- The body of a roller that throws a ball out over the lip of a floor 422 mm wide. The roller should be as long as that.
- Plugs 28.25 mm across carry it at both ends, with rims of 31.75 mm against its end faces.
- At the right end a 5/32 inch cross pin passes through plug and shaft, 6.5 mm inside the tube's end. It brings in all the torque, 5 N m at peak.
- A rubber sleeve, 30.5 mm bore and 409 mm long, starts flush with the left end and must grip by its own stretch.
- The ball presses with about 25 N. Speed up to 1,500 rpm.
- Quantity: one.

Aluminium tube of 1 1/4 inch, 31.75 x 1.6 mm, fits everything round it. It stretches the sleeve by 4%, enough to hold without glue, and its 28.55 mm bore takes the plugs with 0.3 mm of play. In 6061-T6 it weighs about 0.17 kg.

It is sawn to 422 mm, the floor's width. The sleeve leaves 13 mm bare at the right, and the one 4 mm hole goes through both walls in the middle of that band. So the pin can be driven or removed without disturbing the rubber.

The walls take the torque at the hole: 5,000 N mm over 30.15 mm is 166 N on each, and on 4 x 1.6 mm that is 26 MPa. Bending hardly matters: 25 N in the middle makes 2.6 N m, about 2.4 MPa. The left end needs no hole, as its plug only centres it.

The part in FreeCAD (millimetres):

```python
"""Lower roller tube."""

import FreeCAD as App
import Part
from FreeCAD import Vector

TUBE_D = 31.75
TUBE_WALL = 1.6
TUBE_START = -193
TUBE_LENGTH = 422
SLEEVE_D = 34
SLEEVE_LENGTH = 409
PIN_D = 4  # hole for 5/32 inch spring pins
PIN_INSET = (TUBE_LENGTH - SLEEVE_LENGTH) / 2
PIN_X = (TUBE_START + PIN_INSET, TUBE_START + TUBE_LENGTH - PIN_INSET)


def cut_pin_holes(shape, *stations):
    """Holes along y for the spring pins, through both walls."""
    for h in stations:
        shape = shape.cut(
            Part.makeCylinder(PIN_D / 2, SLEEVE_D, Vector(0, -SLEEVE_D / 2, h), Vector(0, 1, 0))
        )
    return shape


def tube(d, wall, length):
    outer = Part.makeCylinder(d / 2, length)
    return outer.cut(Part.makeCylinder(d / 2 - wall, length))


roller = tube(TUBE_D, TUBE_WALL, TUBE_LENGTH)
roller = cut_pin_holes(roller, PIN_X[1] - TUBE_START)

result = roller
Part.show(result)
```
